Design the housing that holds a small fridge condenser on its base plate and makes the fan draw air through the fins, not round them.

Datum: the base plate's top, below the middle of the tube column. x is the air's direction, y runs along the tubes.
- Fin pack: 40 mm in x, 132 mm in y, from 10 to 190 mm high.
- Six 8 mm tubes along y at x = 0, at heights of 25 to 175 mm, 30 mm apart. They are expanded into the housing's ends.
- Fan: 120 mm square, 0.45 kg, bore 116 mm, M4 screws on a 105 mm square. Its centre is 100 mm high and its mounting face at x = 35.
- A partition with a window for the air stands at x = -22. The window spans y = ±66, from 10 to 192 mm high; below it the partition is closed.
- M4 threads in the base at x = 23, y = ±78.
- Room: 215 mm high, y within ±95.
- Warm, dusty air; 3,000 a year.

One piece of 1 mm galvanised DX51D does the whole job, laser cut and folded on the brake, with no tool to pay for.

Three walls form a U. The two end plates, 136 mm apart over their outsides, take the six tubes in 8 mm holes, so the expanded tubes also carry the fin pack. The wall between them holds the fan. It stands 14 mm clear of the fins, which lets air from the whole pack gather before the 116 mm opening.

A lid folds back from the fan wall 3 mm above the fins, and the open side meets the partition, so little air passes round the pack. The total height is 194 mm.

Each end plate has a foot folded outward, with a 4.5 mm hole over the base's thread, where a screwdriver reaches from above. The fan wall is too thin to tap, so its four holes are 5.4 mm, for M4 clinch nuts.

The part in FreeCAD (millimetres):

```python
"""Shroud. End plates, lid and fan wall of the condenser

The brief's datum lies at x = -180, y = 378, z = 20 here; the axes point the same way.
"""

import math

import FreeCAD as App
import Part
from FreeCAD import Vector

BRACKET = 1
PLINTH_Z0 = 20
SHEET_NUTS = {4: (5.4, 7.9, 2), 5: (6.4, 8.7, 2), 6: (8.7, 11, 4), 8: (10.5, 14, 6)}  # hole, body, height
M4_CLEAR = 4.5
FAN_BORE = 116
FAN_PITCH = 105
COIL_X, COIL_Y0, COIL_Y1, COIL_Z, COIL_PITCH, COIL_TUBES = -180, 310, 446, 45, 30, 6
SHROUD_X0, SHROUD_X1, SHROUD_Z = -202, -145, 214
BIG_TUBE = 8
COIL_Y, COIL_MID = (COIL_Y0 + COIL_Y1) / 2, COIL_Z + COIL_PITCH * (COIL_TUBES - 1) / 2
SHROUD_SCREWS = [(SHROUD_X1 - 12, y) for y in (COIL_Y0 - 10, COIL_Y1 + 10)]
COIL_HOLES = [(COIL_X, COIL_Z + k * COIL_PITCH) for k in range(COIL_TUBES)]


def upright(x0, x1, y0, y1, z0, z1, r):
    """A block with its two upright edges on the +x side rounded."""
    block = Part.makeBox(x1 - x0, y1 - y0, z1 - z0, Vector(x0, y0, z0))
    edges = [
        e
        for e in block.Edges
        if all(abs(v.X - x1) < 1e-6 for v in e.Vertexes)
        and abs(e.Vertexes[0].Z - e.Vertexes[1].Z) > 1e-6
    ]
    return block.makeFillet(r, edges)


def quarter(start, end, centre):
    """A quarter circle from start to end."""
    middle = centre + (start - centre + end - centre) * math.sqrt(0.5)
    return Part.Arc(start, middle, end).toShape()


def folded(outer, top, inner, bottom, centre):
    """The face of a folded sheet: two straight runs joined by the bend's two arcs."""
    edges = [quarter(bottom[-1], top[0], centre)]
    edges += Part.makePolygon(top).Edges
    edges += [quarter(top[-1], bottom[0], centre)]
    edges += Part.makePolygon(bottom).Edges
    return Part.Face(Part.Wire(edges))


def folded_sheet(first, second, centre):
    """The face of a folded sheet: the outlines of its two legs, joined by the arcs of the bend."""
    edges = [quarter(second[-1], first[0], centre)]
    edges += Part.makePolygon(first).Edges
    edges += [quarter(first[-1], second[0], centre)]
    edges += Part.makePolygon(second).Edges
    return Part.Face(Part.Wire(edges))


t, z0 = BRACKET, PLINTH_Z0

# End plates and fan wall, folded from one sheet
walls = upright(SHROUD_X0, SHROUD_X1, COIL_Y0, COIL_Y1, z0 + 2 * t, SHROUD_Z - 2 * t, 2 * t).cut(
    upright(SHROUD_X0 - 5, SHROUD_X1 - t, COIL_Y0 + t, COIL_Y1 - t, z0, SHROUD_Z, t)
)

# Lid, with a lip down the fan wall
y = COIL_Y0 + 2 * t
lid = folded_sheet(
    [
        Vector(SHROUD_X1 - 2 * t, y, SHROUD_Z),
        Vector(SHROUD_X0, y, SHROUD_Z),
        Vector(SHROUD_X0, y, SHROUD_Z - t),
        Vector(SHROUD_X1 - 2 * t, y, SHROUD_Z - t),
    ],
    [
        Vector(SHROUD_X1 - t, y, SHROUD_Z - 2 * t),
        Vector(SHROUD_X1 - t, y, SHROUD_Z - 9),
        Vector(SHROUD_X1, y, SHROUD_Z - 9),
        Vector(SHROUD_X1, y, SHROUD_Z - 2 * t),
    ],
    Vector(SHROUD_X1 - 2 * t, y, SHROUD_Z - 2 * t),
).extrude(Vector(0, COIL_Y1 - COIL_Y0 - 4 * t, 0))

# Feet, turned outwards under the end plates
foot = folded_sheet(
    [
        Vector(SHROUD_X0, COIL_Y0 + t, z0 + 2 * t),
        Vector(SHROUD_X0, COIL_Y0 + t, z0 + 9),
        Vector(SHROUD_X0, COIL_Y0, z0 + 9),
        Vector(SHROUD_X0, COIL_Y0, z0 + 2 * t),
    ],
    [
        Vector(SHROUD_X0, COIL_Y0 - t, z0 + t),
        Vector(SHROUD_X0, COIL_Y0 - 18, z0 + t),
        Vector(SHROUD_X0, COIL_Y0 - 18, z0),
        Vector(SHROUD_X0, COIL_Y0 - t, z0),
    ],
    Vector(SHROUD_X0, COIL_Y0 - t, z0 + 2 * t),
).extrude(Vector(SHROUD_X1 - 4 - SHROUD_X0, 0, 0))
other_foot = foot.mirror(Vector(0, COIL_Y, 0), Vector(0, 1, 0))
shroud = walls.multiFuse([lid, foot, other_foot]).removeSplitter()

# Holes for the coil, the fan and the screws
coil_holes = [
    Part.makeCylinder(BIG_TUBE / 2, COIL_Y1 - COIL_Y0 + 10, Vector(x, COIL_Y0 - 5, z), Vector(0, 1, 0))
    for x, z in COIL_HOLES
]
fan_bore = Part.makeCylinder(
    FAN_BORE / 2, 10, Vector(SHROUD_X1 - 5, COIL_Y, COIL_MID), Vector(1, 0, 0)
)
fan_holes = [
    Part.makeCylinder(
        SHEET_NUTS[4][0] / 2,
        10,
        Vector(SHROUD_X1 - 5, COIL_Y + dy, COIL_MID + dz),
        Vector(1, 0, 0),
    )
    for dy in (-FAN_PITCH / 2, FAN_PITCH / 2)
    for dz in (-FAN_PITCH / 2, FAN_PITCH / 2)
]
screw_holes = [
    Part.makeCylinder(M4_CLEAR / 2, 10, Vector(x, y, z0 - 5)) for x, y in SHROUD_SCREWS
]

result = shroud.cut(coil_holes + [fan_bore] + fan_holes + screw_holes).removeSplitter()
Part.show(result)
```
